Under each foot of a 125 kg walking robot, a steel plate carries the weight to four load cells and needs a gripping surface for dry indoor floors. Measured from the point below the ankle (y to the back), the plate is 105 mm wide and runs from y = −121 to a round heel of 57.5 mm radius centred at y = 27; its front corners are rounded to 6 mm. Button-head screws, 7.6 mm across and 2.2 mm high, hold it at (±29, 46) and (±22, −110) and must come out with the surface in place. Ropes are changed through 13.5 mm holes at (±23, 0). One foot may take the whole 1226 N, and four pieces are needed a year.

The surface has to grip, soften the step and leave six holes open. I use 4 mm rubber sheet, bonded to the plate. It is cut by laser, because four pieces a year don't pay for a mould or die.

The outline follows the plate to its edge, so weight on any edge still reaches the load cells. The sheet is symmetrical about its long axis and fits either foot.

The screw holes are 9 mm wide, 0.7 mm clear of the heads all round. The heads lie 1.8 mm below the walking surface, so they neither touch the floor nor need the rubber peeled off. The two rope holes match the plate's 13.5 mm.

The part in CadQuery (millimetres):

```python
"""Tread."""

import math
import cadquery as cq

ROLL_ANCHOR = 23
BALL_D = 11.5
TREAD_T = 4
TREAD_FRONT = -121  # as wide as the shoe's welt, but shorter in front; it touches nothing but the four load cells
LOAD_CELL_AT = ((29, 46), (22, -110))  # under heel and ball, on both sides
BUTTON_SCREW_HEAD = 7.6  # ISO 7380 M4
SHOE_HALF = 51
SHOE_HEEL, SHOE_BACK, SHOE_WELT = 56, 83, 1.5


def pair(u, v=0):
    return [(u, v), (-u, v)]


def shoe_plan(grow, wide, front):
    """The shoe from above: a round heel between two flanks."""
    centre = SHOE_BACK - SHOE_HEEL
    r = SHOE_HEEL + grow
    flank = centre + math.sqrt(r**2 - wide**2)
    return (
        cq.Workplane("XY")
        .moveTo(-wide, front)
        .lineTo(wide, front)
        .lineTo(wide, flank)
        .threePointArc((0, centre + r), (-wide, flank))
        .close()
    )


def make_tread():
    """It reaches to the edge of the shoe's welt at the sides and the heel, and stops short of the shoe's front. The roll ropes are changed through its two holes."""
    tread = (
        shoe_plan(SHOE_WELT, SHOE_HALF + SHOE_WELT, TREAD_FRONT)
        .extrude(TREAD_T)
        .edges("|Z")
        .edges("<Y")
        .fillet(6)
    )
    rope_holes = (
        cq.Workplane("XY")
        .pushPoints(pair(ROLL_ANCHOR))
        .circle(BALL_D / 2 + 1)
        .extrude(TREAD_T)
    )
    screw_holes = (
        cq.Workplane("XY")
        .pushPoints(both_sides(LOAD_CELL_AT))
        .circle(BUTTON_SCREW_HEAD / 2 + 0.7)
        .extrude(TREAD_T)
    )
    return tread.cut(rope_holes).cut(screw_holes)


def both_sides(points):
    return [(side * x, y) for x, y in points for side in (1, -1)]


result = make_tread()
```
